- Upright of a bottle-blowing machine's lower frame. It stands on the base and carries the side rail of the upper frame.
- Heights from the floor: top of the base deck 270 mm, underside of the side rail 2,080 mm. The rail is 100 mm wide.
- A low side rail, or the pad of a low cross rail, meets one face of the post between 730 and 870 mm. At one of the three positions, 45-degree braces also land on the front and rear faces.
- Load: about 600 kg of upper frame on four uprights. Assume that only two carry it, so 3 kN each. Add a 500 N push at the top, taken by one post alone.
- Damp hall, indoors. All joints are permanent.
- 60 a year.

Everything that meets this post is flat, and a round tube would need a shaped cut at each joint. I take square tube, 100 × 100 × 4 mm in S235, as wide as the rail above, so the faces run flush and weld without packing.

The length is the gap between deck and rail: 2,080 − 270 = 1,810 mm. Both ends are sawn square, and there are no holes.

The side push decides the section, not the weight. 500 N × 1,810 mm on a modulus of 45,000 mm³ gives 20 MPa, and the top moves about 2 mm. The 3 kN adds only 2 MPa.

Sawing is the whole process. At 60 a year there is nothing to gain from tooling, and the post is painted with the welded frame.

The model, in CadQuery:

```python
"""Main post. Its foot is on z = 0, the top of the base deck, 270 mm above the floor."""

import cadquery as cq

PAD_T = 40
BEAM_H = 220
DECK_T = 10
BASE_TOP = PAD_T + BEAM_H + DECK_T
TUBE = 100
TUBE_WALL = 4
MID_TOP = 2180


def box_tube(length, w=TUBE, h=TUBE, wall=TUBE_WALL):
    """Hollow section standing on z = 0; its corners have a radius of two walls."""
    bore = (
        cq.Workplane("XY")
        .rect(w - 2 * wall, h - 2 * wall)
        .extrude(length)
        .edges("|Z")
        .fillet(wall)
    )
    return (
        cq.Workplane("XY")
        .rect(w, h)
        .extrude(length)
        .edges("|Z")
        .fillet(2 * wall)
        .cut(bore)
    )


result = box_tube(MID_TOP - TUBE - BASE_TOP)
```
